- Packs up a lengthwise deck rail that carries a rover's steering column head.
- The rail is slotted profile, 40 mm wide and 695 mm long. Its underside lies 30 mm above the deck's cross members.
- Two slotted cross members, 40 mm wide with 26 mm of flat top, lie under it, centred 20 and 485 mm from the rail's rear end.
- One M8 screw at each crossing comes up from below and pulls the rail down onto the cross member, through this part.
- Two such rails share 13 kg of handlebar and servos, with shocks of 3 g.
- Open to snow. 4 needed a year.

The gap is 30 mm, so I use 30 x 30 x 3 mm square tube in 6061-T6, as long as the rail. Supporting the rail along its whole length also stiffens it where it runs on past the second cross member. A solid bar would weigh almost three times as much.

The service load is small, about 190 N a rail. What the tube must survive is the clamping. Rail and cross member are both wider than the tube, so its two upright walls take the force. Over the cross member's 26 mm of flat top they offer 156 mm², or 64 MPa at 10 kN. The tube's corners are rounded to 4 mm, so the force comes in 2.5 mm inside the middle of each wall and bends it too. Upright and level walls share that moment about equally: 5 kN x 2.5 mm / 2 = 6.3 N m, which on 26 x 3² / 6 = 39 mm³ adds 160 MPa. The sum, 224 MPa, stays under the 240 MPa at which 6061-T6 yields, so no sleeve is needed, but the screws are tightened to no more than 10 kN, about 16 N m.

Two 9 mm holes pass through top and bottom at 20 and 485 mm. The tube is sawn, drilled and powder coated.

The part in build123d (millimetres):

```python
"""Spine riser. A bar under a spine rail, as long as this; x is across, y is up, and z runs forward from 35 mm ahead of the rail's rear end."""

from math import hypot
from build123d import *

def grid(xs, ys):
    return [(x, y) for x in xs for y in ys]


def about(half, centre=0):
    return centre - half, centre + half


CUT = Mode.SUBTRACT
CLEAR = {3: 3.4, 4: 4.5, 5: 5.5, 6: 6.6, 8: 9, 10: 11, 12: 13.5}
DECK_FEET = {"front": (-15, 450), "rear": (-845, -260)}  # places of cross members along the rover, which is z here
RAIL_ENDS = {"front": (-35, 850), "rear": (-1188, 12)}
RISER_H = 30
RISER_WALL = 3
SPINE_END = 660


def outline(points, r=0, plane=Plane.XY):
    """A closed sketch. Its corners take the radius r, or their own third number."""
    with BuildSketch(plane) as sketch:
        Polygon(*[p[:2] for p in points], align=None)
        radii = [p[2] if len(p) > 2 else r for p in points]
        for radius in sorted(set(radii) - {0}):
            corners = [p for p, own in zip(points, radii) if own == radius]
            fillet([v for v in sketch.vertices() if any(hypot(v.X - p[0], v.Y - p[1]) < 1e-4 for p in corners)], radius)
    return sketch.sketch


def pad(points, zs, r=0, plane=Plane.XY, mode=Mode.ADD):
    extrude(outline(points, r, plane.offset(zs[0])), amount=zs[1] - zs[0], dir=plane.z_dir, mode=mode)


def oblong(us, vs):
    return [(us[0], vs[0]), (us[1], vs[0]), (us[1], vs[1]), (us[0], vs[1])]


def block(xs, ys, zs, r=0, mode=Mode.ADD):
    pad(oblong(xs, ys), zs, r, mode=mode)


def bosses(d, centres, zs, plane=Plane.XY, mode=Mode.ADD):
    with Locations(*[plane.location * Pos(u, v, (zs[0] + zs[1]) / 2) for u, v in centres]):
        Cylinder(d / 2, abs(zs[1] - zs[0]), mode=mode)


def side_bosses(d, centres, ys, mode=Mode.ADD):
    bosses(d, centres, (-ys[1], -ys[0]), Plane.XZ, mode)


def side_holes(d, centres, ys):
    side_bosses(d, centres, ys, CUT)


def box_tube(size, wall, zs):
    block(about(size / 2), about(size / 2), zs, wall + 1)
    block(about(size / 2 - wall), about(size / 2 - wall), zs, 1, CUT)


with BuildPart() as riser:
    box_tube(RISER_H, RISER_WALL, (RAIL_ENDS["front"][0], SPINE_END))
    side_holes(CLEAR[8], grid([0], DECK_FEET["front"]), about(RISER_H))

result = riser.part
```
